The moving carriage of a linear axis joins guide, screw nut and tool. Datum: its middle; z from the axis's underside; mm.

- Guide block: 40 wide, top z 18.5, locating side y −20; M3 at (±14, ±14).
- Screw: 12 diameter, z 25.5; the carriage is lowered over it. Nut flange on the end face x 30: M4 at y ±16.
- Two 8 mm bumpers on the end face x −30: y ±13.25, z 25.5, 8.5 free, 2.5 of it proud.
- Body walls: 41.6 apart above z 25.9; below, at y 20.4 and, down to z 16, at y −21.9. On top, a 25 slot from z 38 to 40.5.
- Dust strip: 30 wide, passes over at z 48, carried by two ramps with 2.3 mm pegs at (±15.5, ±7), seats z 42.
- Snap-on cap: hooks under z 42.6, y ±17.5 to ±18.2.
- Tool: z 52; M4 at (±17.5, ±21.5), 3 mm pins at (−10, −21.5), (10, 21.5). Switch flag: 13.6 long, z 49, M3 at (0, −21.5).
- Load: 5 kg, 110 to one side; 590 N push; about 1 kN on the bumpers.
- 1,500 a year.

The strip has to run between the tool's screw rows, so the tool sits on two raised pads, 8.5 × 45 mm, with the strip's path between them. The section is nearly constant along x, which suits an extrusion in 6061-T6, milled afterwards from the guide block's seat.

A 23.5 mm neck passes the slot with 0.75 mm each side. A 25 mm long bridge joins neck and pads. The offset load puts about 5.5 / 0.043 + 25 = 153 N on one pad. Where the hook relief thins the bridge to 3.2 mm, that gives about 25 MPa.

A 14 mm channel, open below, lets the carriage drop over the screw. A fence hangs 2 mm down beside the guide block, so the fitter aligns it by pushing.

The bumpers sit in 10 mm bores with room to bulge, gripped in 7.6 mm pockets. The block's screws are reached from above through 6 mm wells.

The part in build123d (millimetres):

```python
"""Slider."""

import math
from build123d import *

SQUEEZE = 2.5  # of the bumpers, before metal meets metal
AXIS_Z = 25.5
NEAR_STOP_X = 41  # the slider on the near bumpers
PITCH = {2.5: 0.45, 3: 0.5, 4: 0.7}
TAP_DRILL = {2.5: 2.05, 3: 2.5, 4: 3.3}
CLEARANCE = {2.5: 2.9, 3: 3.4, 4: 4.5}
RUN_OUT = 2  # pitches of drilled hole under a blind thread
LEAD_IN = 0.4  # chamfer at the mouth of a seat
SEAT_Z = 4.5
DIE_R = 0.4  # corners of the extrusions
DOWEL_D = 3
BLOCK_W = 40
GUIDE_H = 14
BLOCK_HOLES_X = 28
BLOCK_HOLES_Y = 28
BLOCK_TOP = SEAT_Z + GUIDE_H
BLOCK_HOLES = [(i * BLOCK_HOLES_X / 2, j * BLOCK_HOLES_Y / 2) for i in (-1, 1) for j in (-1, 1)]
BODY_H = 40.5
TONGUE_L = 8.5
M3_CBORE_D = 6
NUT_PCD = 32
NUT_HOLES = [(-NUT_PCD / 2, 0), (NUT_PCD / 2, 0)]  # the nut has no pilot: it centres itself on the screw, within the play of these two M4 holes
BUMPER_L, BUMPER_FREE, BUMPER_GRIP = 12, 8.5, 0.4
BUMPER_D, BUMPER_ROOM_D, BUMPER_Y = 8, 10, 13.25  # two in the slider's near end, with room to bulge
TABLE_L, TABLE_W, TABLE_Z, PAD_IN = 45, 52, 52, 17.5
TOOL_HOLES_X, TOOL_ROWS, TOOL_THREAD = 35, 43, 7  # four M4
TOOL_HOLES = [(i * TOOL_HOLES_X / 2, j * TOOL_ROWS / 2) for i in (-1, 1) for j in (-1, 1)]
PIN_HOLES, PIN_DEPTH = [(-10, -TOOL_ROWS / 2), (10, TOOL_ROWS / 2)], 6  # two 3 H7
NOTCH_L, NOTCH_Z, NOTCH_THREAD = 14, 49, 5.5
WING_Z = BODY_H + 0.8
SLIDER_L = 2 * (NEAR_STOP_X - SQUEEZE - TONGUE_L)
SLIDER_X0, SLIDER_X1 = -SLIDER_L / 2, SLIDER_L / 2
SLIDER_W, SHOULDER_Z, NECK_W, NECK_Z = 39, 37.5, 23.5, 39.7
FENCE_L, FENCE_Y, FENCE_Z0, FENCE_Z1, FENCE_R = 40, 21.4, 16.5, 20.5, 6  # datum shoulder against the guide block's reference side
BRIDGE_L, BRIDGE_Z, BRIDGE_R, STEP_L, STEP_Z = 25, 45.8, 2, 41, 42
CHANNEL_W, NUT_THREAD = 14, 11
CATCH_Y0, CATCH_Y1, CATCH_Z = 15.3, 18.6, 42.6  # relief for the cap's hooks
BLOCK_SCREW_Z = 31.5
PEG_X = 15.5
PEG_Y = 7
PEG_HOLE = 2.5
PEG_L = 4
DOWN = (Align.CENTER, Align.CENTER, Align.MAX)


def hole(d, depth):
    Cylinder(d / 2, depth, align=DOWN, mode=Mode.SUBTRACT)


def tapped(d, depth):
    hole(d, depth)
    hole(TAP_DRILL[d], depth + RUN_OUT * PITCH[d])


def seat(d, depth):
    hole(d, depth)
    Cone(d / 2, d / 2 + LEAD_IN, LEAD_IN, align=DOWN, mode=Mode.SUBTRACT)


def slab(x, y, z, mode=Mode.ADD):
    """A box between two values of each coordinate."""
    with Locations((sum(x) / 2, sum(y) / 2, sum(z) / 2)):
        Box(*(abs(b - a) for a, b in (x, y, z)), mode=mode)


def both(width):
    return -width / 2, width / 2


def mirrored(half):
    """A symmetric outline from the points of one side."""
    return half + [(-u, v) for u, v in reversed(half)]


def at_points(sketch, points):
    return [v for v in sketch.vertices() if any(math.dist((v.X, v.Y), p) < 1e-4 for p in points)]


def front(x, z=0):
    """The face at x that looks toward the far end; its coordinates are y and z."""
    return Plane((x, 0, z), x_dir=(0, 1, 0), z_dir=(1, 0, 0))


def back(x, z=0):
    """The face at x that looks toward the motor."""
    return Plane((x, 0, z), x_dir=(0, -1, 0), z_dir=(-1, 0, 0))


FENCE_ROOT_Z = FENCE_Z1 + FENCE_Y - SLIDER_W / 2


def slider_section(stock=0):
    """The extrusion; stock is what the die leaves on the pads, the block's seat and the fence."""
    side = [(SLIDER_W / 2, SHOULDER_Z), (NECK_W / 2, SHOULDER_Z), (NECK_W / 2, WING_Z), (CATCH_Y0, WING_Z), (CATCH_Y0, CATCH_Z),
            (CATCH_Y1, CATCH_Z), (CATCH_Y1, WING_Z), (TABLE_W / 2, WING_Z), (TABLE_W / 2, TABLE_Z + stock), (PAD_IN, TABLE_Z + stock), (PAD_IN, BRIDGE_Z)]
    fence = [(-SLIDER_W / 2, FENCE_ROOT_Z), (-FENCE_Y, FENCE_Z1), (-FENCE_Y, FENCE_Z0), (-BLOCK_W / 2 - LEAD_IN, FENCE_Z0),
             (stock - BLOCK_W / 2, FENCE_Z0 + LEAD_IN + stock), (stock - BLOCK_W / 2, BLOCK_TOP - stock)]
    with BuildSketch() as section:
        Polygon((SLIDER_W / 2, BLOCK_TOP - stock), *mirrored(side), *fence, align=None)
        fillet(at_points(section, mirrored([side[k] for k in (0, 1, 3, 6, 7)]) + fence[2:3]), DIE_R)
        with Locations((0, AXIS_Z)):
            Circle(CHANNEL_W / 2, mode=Mode.SUBTRACT)
            Rectangle(CHANNEL_W, AXIS_Z, align=(Align.CENTER, Align.MAX), mode=Mode.SUBTRACT)
    return section.sketch


PEG_HOLES = [(x, y) for x in (-PEG_X, PEG_X) for y in (-PEG_Y, PEG_Y)]
BUMPER_HOLES = [(-BUMPER_Y, 0), (BUMPER_Y, 0)]
BUMPER_ROOM_L = BUMPER_FREE - SQUEEZE
NOTCH_HOLES = [(0, y) for y in both(TOOL_ROWS)]

with BuildPart() as slider:
    extrude(front(SLIDER_X0) * slider_section(), SLIDER_L, dir=(1, 0, 0))
    for way in (-1, 1):
        end = way * SLIDER_X1
        slab((way * TABLE_L / 2, end), both(TABLE_W), (NECK_Z, TABLE_Z), Mode.SUBTRACT)
        slab((way * STEP_L / 2, end), both(2 * PAD_IN), (NECK_Z, TABLE_Z), Mode.SUBTRACT)
    for z, width, ys in ((STEP_Z, 2 * PAD_IN, [0]), (NECK_Z, PAD_IN - NECK_W / 2, both(PAD_IN + NECK_W / 2))):
        with BuildSketch(Plane.XY.offset(z)):
            with Locations(*[(x, y) for x in both(BRIDGE_L + TABLE_L) for y in ys]):
                RectangleRounded(TABLE_L, width, BRIDGE_R)
        extrude(amount=TABLE_Z - z, mode=Mode.SUBTRACT)
    slab(both(NOTCH_L), both(TABLE_W), (NOTCH_Z, TABLE_Z), Mode.SUBTRACT)
    with BuildSketch(Plane.XY.offset(FENCE_Z0)):
        with Locations(*[(x, -SLIDER_W / 2) for x in both(FENCE_L + SLIDER_L)]):
            RectangleRounded(SLIDER_L, SLIDER_W, FENCE_R, align=(Align.CENTER, Align.MAX))
    extrude(amount=FENCE_ROOT_Z - FENCE_Z0, mode=Mode.SUBTRACT)
    with Locations(front(SLIDER_X1, AXIS_Z)), Locations(*NUT_HOLES):
        tapped(4, NUT_THREAD)
    with Locations(back(SLIDER_X0, AXIS_Z)), Locations(*BUMPER_HOLES):
        hole(BUMPER_ROOM_D, BUMPER_ROOM_L)
    with Locations(back(SLIDER_X0 + BUMPER_ROOM_L, AXIS_Z)), Locations(*BUMPER_HOLES):
        seat(BUMPER_D - BUMPER_GRIP, BUMPER_L - BUMPER_FREE)
    with Locations(Plane.XY.offset(TABLE_Z)):
        with Locations(*TOOL_HOLES):
            tapped(4, TOOL_THREAD)
        with Locations(*PIN_HOLES):
            hole(DOWEL_D, PIN_DEPTH)
        with Locations(*BLOCK_HOLES):
            hole(CLEARANCE[3], TABLE_Z)
            hole(M3_CBORE_D, TABLE_Z - BLOCK_SCREW_Z)
    with Locations(Plane.XY.offset(NOTCH_Z)), Locations(*NOTCH_HOLES):
        tapped(3, NOTCH_THREAD)
    with Locations(Plane.XY.offset(STEP_Z)), Locations(*PEG_HOLES):
        hole(PEG_HOLE, PEG_L + 1)

result = slider.part
```
